Needed 3,000 times a year, this plate closes a gear reducer's rotating carrier and supports two crankshafts' back ends. It rests on two posts, 17.5 to 41.5 mm from the main axis and 38° to either side of a cross line; their faces are the datum, with M8 threads at 31 mm radius, 22° to either side. The cranks lie 26.75 mm off the axis, square to the line. Each has a 30 mm bearing cup 2.5 to 10.5 mm behind the datum, then a shim up to 1.8 mm. A main bearing's inner ring, 88 mm bore and 97.6 mm outside, ends at 9.5 mm, with a 1 mm shim, 97 mm outside, behind it. A 16.8 mm pinion passes through. The posts hold it against 418 N m, 5.5 kN sideways and 20 kN backward. Workshops remove plate and bearing; the plate must return exactly. Room ends at 26 mm.

Everything here depends on the crank bores lining up with those in the carrier, before and after service. The plate is a 42CrMo4 forging, heat treated as a blank, then bored and ground together with its carrier. Two 6 mm taper pins through it into the posts restore that position. Pins and screws alone would also let the plate go on half a turn round, where the bores no longer match, so the pair's number shows which way is right. It is etched in 3 mm figures on the back face, in the 4.9 mm between one taper pin's hole and the outer edge. The carrier's designer is asked for the same number, also 3 mm high and without a burr, on the end of the post which that pin enters, between the pin and the spot where the removal screw pushes. Both are etched before the pair is first pinned together for boring, and at each refitting the two numbers go to the same side.

It is 17.9 mm thick. Four M8 heads sink into 8.6 mm counterbores, with 9.3 mm of steel beneath them. Cup seats of 29.985 mm run right through, each with a circlip groove behind the shim. A 98 mm rim, 4 mm thick, backs the main bearing and its shim.

For removal, two M6 threads at 22 mm radius let screws push against the posts. Two slots cut the rim back to 44.5 mm radius, so a puller's claws reach 4.0 mm behind shim and bearing ring. The wall between cup seat and main bearing seat is 2.3 mm, and 2.0 mm at the grinding relief.

The part in FreeCAD (millimetres):

```python
"""Rear plate.

Z is the main axis and runs backward from the reducer's output face. The posts' faces, the brief's datum, are at
Z = 47.1 (PLATE_Z). The posts lie on X and the cranks on Y.
"""

import FreeCAD as App
import Part
from FreeCAD import Vector
from math import cos, isclose, radians, sin

EDGE = 0.5
SMALL_EDGE = 0.3
RELIEF_W, RELIEF_DEPTH = 2, 0.3  # run-out for the wheel at a ground seat
CRANK_R = 26.75
MAIN_BORE = 88
MAIN_W = 10
TAPER_OD = 30
TAPER_W = 10
MAIN_SEAT_D = MAIN_BORE + 0.02
CUP_SEAT_D = TAPER_OD - 0.015
BORE_CLIP_T, BORE_GROOVE_D, BORE_GROOVE_W = 1.2, 31.4, 1.3  # DIN 472 30 x 1.2
WASHER_T = 1
CRANK_SHIM_T = 1.2
MAIN_SHIM_T = 1
PINS_Z, PINS_W = 26, 20.6
LENGTH = 65
PINS_END = PINS_Z + PINS_W
PLATE_Z = PINS_END + 0.5
PLATE_SHOULDER = PINS_END + MAIN_W + MAIN_SHIM_T
REAR_CONE = PINS_END + WASHER_T
REAR_CUP = REAR_CONE + TAPER_W
REAR_CLIP = REAR_CUP + CRANK_SHIM_T
REAR_GROOVE = REAR_CLIP + BORE_CLIP_T - BORE_GROOVE_W
PASSAGE_D = 18  # the pinion passes through
JACK_TAP_D, JACK_TAP_MOUTH, JACK_R = 6, 6.4, 22  # M6; two screws here lift the plate off the posts
SCREW_R = 31
SCREW_ANGLE = 22
SCREW_HOLE_D, COUNTERBORE_D, COUNTERBORE_DEPTH = 9, 14, 8.6
TAPER_PIN_R, TAPER_PIN_D, TAPER_PIN_L, PIN_TAPER = 35, 6, 30, 1 / 50  # ISO 8736; the plate goes back where it was when the pair was ground
TAPER_PIN_Z, TAPER_PIN_GRIP = LENGTH - 2 - TAPER_PIN_L, 0.01  # its small end, and how tight it is driven
PIN_HOLE_END, PIN_HOLE_MOUTH = TAPER_PIN_Z - 2, 7.2
PLATE_D, PLATE_RIM, PLATE_BOSS_D = 98, 4, 88
PULLER_SLOT_D, PULLER_SLOT_R = 20, 44.5  # the claws of a puller reach behind the main inner ring here


def polar(r, angle):
    return r * cos(radians(angle)), r * sin(radians(angle))


def fourfold(r, angle):
    """Four places, mirrored about X and Y."""
    return [polar(r, a) for a in (angle, 180 - angle, 180 + angle, -angle)]


CRANKS = [(0, CRANK_R), (0, -CRANK_R)]
SCREWS = fourfold(SCREW_R, SCREW_ANGLE)
TAPER_PINS = [(TAPER_PIN_R, 0), (-TAPER_PIN_R, 0)]  # the pair's number is etched beside the first, on the back face and on the post's end
JACK_HOLES = [(JACK_R, 0), (-JACK_R, 0)]
PULLER_SLOTS = [polar(PULLER_SLOT_R + PULLER_SLOT_D / 2, a) for a in (0, 180)]
PLATE_OUTSIDE = [
    (MAIN_SEAT_D / 2 - EDGE, PLATE_Z), (MAIN_SEAT_D / 2, PLATE_Z + EDGE),
    (MAIN_SEAT_D / 2, PLATE_SHOULDER - RELIEF_W), (MAIN_BORE / 2 - RELIEF_DEPTH, PLATE_SHOULDER - RELIEF_W),
    (MAIN_BORE / 2 - RELIEF_DEPTH, PLATE_SHOULDER),
    (PLATE_D / 2 - SMALL_EDGE, PLATE_SHOULDER), (PLATE_D / 2, PLATE_SHOULDER + SMALL_EDGE),
    (PLATE_D / 2, PLATE_SHOULDER + PLATE_RIM - EDGE), (PLATE_D / 2 - EDGE, PLATE_SHOULDER + PLATE_RIM),
    (PLATE_BOSS_D / 2, PLATE_SHOULDER + PLATE_RIM),
    (PLATE_BOSS_D / 2, LENGTH - EDGE), (PLATE_BOSS_D / 2 - EDGE, LENGTH)]
PLATE_BORE = [(PASSAGE_D / 2 + 2 * EDGE, LENGTH), (PASSAGE_D / 2, LENGTH - 2 * EDGE), (PASSAGE_D / 2, PLATE_Z)]
PIN_HOLE = [round((TAPER_PIN_D - TAPER_PIN_GRIP + (z - TAPER_PIN_Z) * PIN_TAPER) / 2, 3) for z in (PIN_HOLE_END, LENGTH)]


def half_section(corners):
    """A face to revolve about Z."""
    points = [Vector(r, 0, z) for r, z in corners]
    return Part.Face(Part.makePolygon(points + points[:1]))


def mouths(shape, d, *stations):
    """The round edges of diameter d at these stations."""
    return [e for e in shape.Edges if isinstance(e.Curve, Part.Circle)
            and isclose(e.Curve.Radius, d / 2) and any(isclose(e.Curve.Center.z, z) for z in stations)]


def through_hole(x, y, d):
    return Part.makeCylinder(d / 2, LENGTH, Vector(x, y, 0))


def countersink(x, y, d):
    """A 90 degree mouth in the back face."""
    return Part.makeCone(0, d / 2, d / 2, Vector(x, y, LENGTH - d / 2))


plate = half_section(PLATE_OUTSIDE + PLATE_BORE).revolve(Vector(0, 0, 0), Vector(0, 0, 1), 360)
plate = plate.makeFillet(1, mouths(plate, PLATE_BOSS_D, PLATE_SHOULDER + PLATE_RIM))

for x, y in CRANKS:
    plate = plate.cut(through_hole(x, y, CUP_SEAT_D))
for x, y in SCREWS:
    plate = plate.cut(through_hole(x, y, SCREW_HOLE_D))
    plate = plate.cut(Part.makeCylinder(COUNTERBORE_D / 2, COUNTERBORE_DEPTH, Vector(x, y, LENGTH - COUNTERBORE_DEPTH)))
for x, y in JACK_HOLES:
    plate = plate.cut(through_hole(x, y, JACK_TAP_D))
    plate = plate.cut(countersink(x, y, JACK_TAP_MOUTH))
for x, y in TAPER_PINS:
    plate = plate.cut(Part.makeCone(PIN_HOLE[0], PIN_HOLE[1], LENGTH - PIN_HOLE_END, Vector(x, y, PIN_HOLE_END)))
    plate = plate.cut(countersink(x, y, PIN_HOLE_MOUTH))
for x, y in PULLER_SLOTS:
    plate = plate.cut(Part.makeCylinder(PULLER_SLOT_D / 2, PLATE_RIM, Vector(x, y, PLATE_SHOULDER)))
for x, y in CRANKS:
    plate = plate.cut(Part.makeCylinder(BORE_GROOVE_D / 2, BORE_GROOVE_W, Vector(x, y, REAR_GROOVE)))
plate = plate.makeChamfer(SMALL_EDGE, mouths(plate, CUP_SEAT_D, PLATE_Z, LENGTH))

result = plate
Part.show(result)
```
